A model boat's rudder turns on an upright steel stock, ground to 3.94 mm, inside a brass tube of 6 mm bore, 7 mm outside and 41.5 mm long. I want one bearing design that fits both ends of that tube, so 100 a year for 50 boats.

At the lower end, the tube is flush with the keel, which has a 7.2 mm hole round it, and the top of the rudder blade turns 1.5 mm below. At the upper end a plastic steering arm rests on the bearing, and its height can be set to suit.

The rudder swings 35° each way. The worst side load is on the lower bearing, about 55 N with the rudder hard over. That one is always in fresh water, and nobody will grease it. Free play matters, because the steering measures small forces. The bearing has to hold in the tube by itself.

No grease, constant water and slow swinging make acetal the natural bearing: it slides dry on steel and doesn't corrode. Turning gives the close bore at 100 a year without a mould.

The seat is 6.08 mm for a 6 mm tube, so it holds by its own squeeze. That squeeze closes the bore by about 0.085 mm. I therefore turn the bore to 4.1 mm; pressed in, it comes to about 4.01 mm and leaves some 0.07 mm round the stock.

The seat is 8 mm long, with a small taper at its end to start it. The stock bears on about 7.4 mm of it: 55 N / (4 × 7.4) = 1.9 MPa, light for acetal.

The flange is 9 mm across, so at the bottom it stops on the keel as well as on the tube. At 1 mm thick it leaves 0.5 mm over the turning blade. At the top the same flange is the steering arm's thrust face.

CAD program (CadQuery, mm):

```python
"""Rudder bush."""

import cadquery as cq

TUBE_BORE = 6
BUSH_L = 8
RUDDER_FLANGE = 1
RUDDER_FLANGE_D = 9
RUDDER_BUSH_PRESS = 0.08
RUDDER_BUSH_BORE = 4.1  # it closes by the press


def turned(profile):
    """A round piece along z from its half section, as points (diameter, z)."""
    return (
        cq.Workplane("XZ")
        .polyline([(d / 2, z) for d, z in profile])
        .close()
        .revolve(360, (0, 0), (0, 1))
    )


def bush_outside(flange_d, flange, press):
    seat = TUBE_BORE + press
    return [(flange_d, 0), (flange_d, flange), (seat, flange), (seat, flange + BUSH_L - 0.6), (seat - 0.4, flange + BUSH_L)]


bore = RUDDER_BUSH_BORE
flange_d = RUDDER_FLANGE_D
flange = RUDDER_FLANGE
press = RUDDER_BUSH_PRESS

result = turned([*bush_outside(flange_d, flange, press), (bore, flange + BUSH_L), (bore, 0.3), (bore + 0.6, 0)])
```
